Inside a 3 kW rectifier, parts at up to 400 V stand close under an earthed steel lid. The lid can be pressed in by 1 mm in handling, and 2.5 mm of air is the least allowed without further insulation.

Design the insulation between them. Positions are from the middle of the lid's rear edge, heights from the case's underside.
- Lid underside at 40.7 mm. The tallest live parts, heat sinks, reach 37.6 mm; a transformer reaches 39.05 mm.
- Live parts lie within x −49 to 48, y 30 to 227.
- Keep clear of a slot in the lid that ends at y 25, a fan opening from y 231, and bent tabs at the sides from x ±50.
- An air baffle is glued underneath at y 57 to 67.
- Cooling air passes below at up to 65 °C.
- Flame class V-0; 4,000 a year.

The heat sinks stand 3.1 mm below the lid. Pressed in by 1 mm, the lid would leave 2.1 mm, less than the 2.5 mm allowed, so air alone does not do and a solid layer is needed.

Polycarbonate film, 0.25 mm thick, is enough. It keeps 1.4 mm free over the transformer and takes almost nothing from the air's way. The V-0 grade meets the flame class, and polycarbonate stays stiff well above 65 °C. Its flat face also gives the baffle something to be glued to.

The outline is a plain rectangle, 98 x 200 mm, from y 28 to 228. It covers the whole live area, starts 3 mm ahead of the slot, ends 3 mm short of the fan opening and stays 1 mm inside the side tabs' bends. With no holes or notches it can be die-cut from the roll with a simple rule die. The corners are rounded to 1 mm so that they do not lift.

The model, in FreeCAD:

```python
"""Lid liner. x and y are the brief's; z = 0 is the film's underside, 40.45 mm above the case's underside."""

import FreeCAD as App
import Part
from FreeCAD import Vector

PIN_D = 3
FILM = 0.25
KEY_PIN = (35, 22)
RECT_BOARD_W = 100
RECT_BOARD_L = 228


def span(middle, size):
    return middle - size / 2, middle + size / 2


xs, ys = span(0, RECT_BOARD_W - 2), (KEY_PIN[1] + 2 * PIN_D, RECT_BOARD_L)
t = FILM
r = 1

plate = Part.makeBox(xs[1] - xs[0], ys[1] - ys[0], t, Vector(xs[0], ys[0], 0))
corners = [e for e in plate.Edges if abs(e.BoundBox.ZLength - t) < 1e-3]
result = plate.makeFillet(r, corners)
Part.show(result)
```
